This part locks a plug-in module in its bay and lets go under a thumb. Measure x inward from the outside of the module's right wall, y back from its face, and z from the latch's centreline.

The wall is 0.76 mm thick. It offers flush 3 mm rivets at y 49/z +2 and y 64.5/z −1.5, and two slots, y 5.9 to 16.3, 2.1 mm wide, centred at z ±6. Through these the latch must catch the bay's edge at y 6.5; the bay has 3 mm of depth outside the wall. Pushing the module in must work the latch by itself.

The face has a window 17 mm high, open to x 7.2. A plastic thumb cap, 20 mm long, starts 8.8 mm in front of the face at x 8.9 and needs a 12 x 11 mm tongue to sit on. Its inward side has a window for a catch, 4 mm high, at y −15.7 to −11.4. It is pushed toward +x at its middle, with 20 N at most. A 150 N pull on the locked module must hold. Yearly: 100,000.

Spring, catch and release can be one strip: 420 stainless, 0.76 mm thick and 16 mm high, formed soft in a progressive die and then hardened. Bends have a radius of 1.15 mm, 1.5 thicknesses.

Two barbs fold out through the slots and stand 2.8 mm proud. Their fronts are square at y 6.5, and behind a short land they ramp down at 21 degrees, so the bay's edge pushes them in. A pull on the locked module acts outside the leaf's plane and presses the leaf against the wall.

From the front rivet the thumb has a lever of 68 mm and the barbs' crests one of 40 mm. Drawing the barbs flush takes about 7.5 N. The window stops the leaf after 5.7 mm, with about 590 MPa at the rivet hole, hence the hardening.

In front of the face the leaf cranks inward to the cap's line. A small lance, cut from the tongue and raised 9 degrees, snaps into the cap.

The model, in CadQuery:

```python
"""Latch leaf. z = 0 is its middle. x runs outward, against the brief's, and is W at the outside of the right wall.
LEAF_Z and the rivets' heights count from the module's underside."""

import cadquery as cq

W = 73.5
T = 0.76                          # thickness of the leaf, and of the wall
B, M = 2 * T, T / 2               # wall and leaf together; the sheet's middle
RELIEF = 1.2
RIVET_HOLE = 3.1
LEAF_Z = 19.5
LEAF_H = 16
LEAF_R = 1.15
LEAF_END = 69
CRANK_Y = -7.2
LEAF_RIVETS = [(49, 21.5), (64.5, 18)]
BARB_Y, BARB_L, BARB_LAND, BARB_OUT, BARB_SPAN = 6.5, 9.5, 2.3, 2.8, 13.6
CAP_X = 64.6
CAP_Y = -8.8
TONGUE_L, TONGUE_H, LANCE_Y, LANCE, LANCE_RISE = 11, 12, -15.2, (3, 3.5), 9   # inside the cap


def side(x):
    """Workplane (y, z) at x; it extrudes toward +x."""
    return cq.Workplane("YZ", origin=(x, 0, 0))


def front(y):
    """Workplane (x, z) at y; it extrudes toward -y."""
    return cq.Workplane("XZ", origin=(0, y, 0))


def level(z):
    return cq.Workplane("XY", origin=(0, 0, z))


def near(*point):
    return cq.selectors.NearestToPointSelector(point)


LEAF_X = W - T - M
TONGUE_END = CAP_Y - TONGUE_L

# cranked sheet
leaf = (
    level(-LEAF_H / 2)
    .polyline([
        (LEAF_X + M, LEAF_END), (LEAF_X + M, CRANK_Y - M),
        (CAP_X + M, CRANK_Y - M), (CAP_X + M, TONGUE_END),
        (CAP_X - M, TONGUE_END), (CAP_X - M, CRANK_Y + M),
        (LEAF_X - M, CRANK_Y + M), (LEAF_X - M, LEAF_END),
    ])
    .close()
    .extrude(LEAF_H)
)
leaf = leaf.edges(near(LEAF_X - M, CRANK_Y + M, 0) + near(CAP_X + M, CRANK_Y - M, 0)).fillet(LEAF_R)
leaf = leaf.edges(near(LEAF_X + M, CRANK_Y - M, 0) + near(CAP_X - M, CRANK_Y + M, 0)).fillet(LEAF_R + T)

# tongue and its window
tongue_side = (
    side(CAP_X - 1)
    .polyline([
        (CAP_Y, LEAF_H), (CAP_Y, TONGUE_H / 2), (TONGUE_END + 1, TONGUE_H / 2),
        (TONGUE_END, TONGUE_H / 2 - 1), (TONGUE_END, LEAF_H),
    ])
    .close()
    .extrude(2)
)
window = side(CAP_X - 1).center(LANCE_Y + LANCE[1] / 2, 0).rect(LANCE[1], LANCE[0]).extrude(2)
leaf = leaf.cut(tongue_side).cut(tongue_side.mirror("XY")).cut(window)

# lance that locks the cap
lance = (
    cq.Workplane("XY")
    .box(T, LANCE[1] + 0.2, LANCE[0], centered=(True, False, True))
    .translate((0, -0.2, 0))
    .rotate((0, 0, 0), (0, 0, 1), LANCE_RISE)
    .translate((CAP_X, LANCE_Y, 0))
)
leaf = leaf.union(lance)

# reliefs around the barbs
relief = (
    side(W - B)
    .center(BARB_Y + BARB_L / 2, BARB_SPAN / 2 - T - LEAF_R - 0.3 + 3)
    .rect(BARB_L + 2 * RELIEF, 6)
    .extrude(T)
    .edges("|X")
    .fillet(0.5)
)
leaf = leaf.cut(relief).cut(relief.mirror("XY"))

# barbs
z = BARB_SPAN / 2 - M
barb = (
    front(BARB_Y + BARB_L)
    .polyline([
        (LEAF_X - M, 3), (LEAF_X - M, z + M), (W + BARB_OUT, z + M),
        (W + BARB_OUT, z - M), (LEAF_X + M, z - M), (LEAF_X + M, 3),
    ])
    .close()
    .extrude(BARB_L)
)
barb = barb.edges(near(LEAF_X + M, BARB_Y + BARB_L / 2, z - M)).fillet(LEAF_R)
barb = barb.edges(near(LEAF_X - M, BARB_Y + BARB_L / 2, z + M)).fillet(LEAF_R + T)
leaf = leaf.union(barb).union(barb.mirror("XY"))

# the ramps
ramps = (
    level(-LEAF_H / 2)
    .polyline([(W, BARB_Y + BARB_L), (W + BARB_OUT, BARB_Y + BARB_LAND), (W + BARB_OUT, BARB_Y + BARB_L)])
    .close()
    .extrude(LEAF_H)
)
leaf = leaf.cut(ramps)

rivet_holes = (
    side(W - B)
    .pushPoints([(y, z - LEAF_Z) for y, z in LEAF_RIVETS])
    .circle(RIVET_HOLE / 2)
    .extrude(T)
)
leaf = leaf.cut(rivet_holes)

result = leaf
```
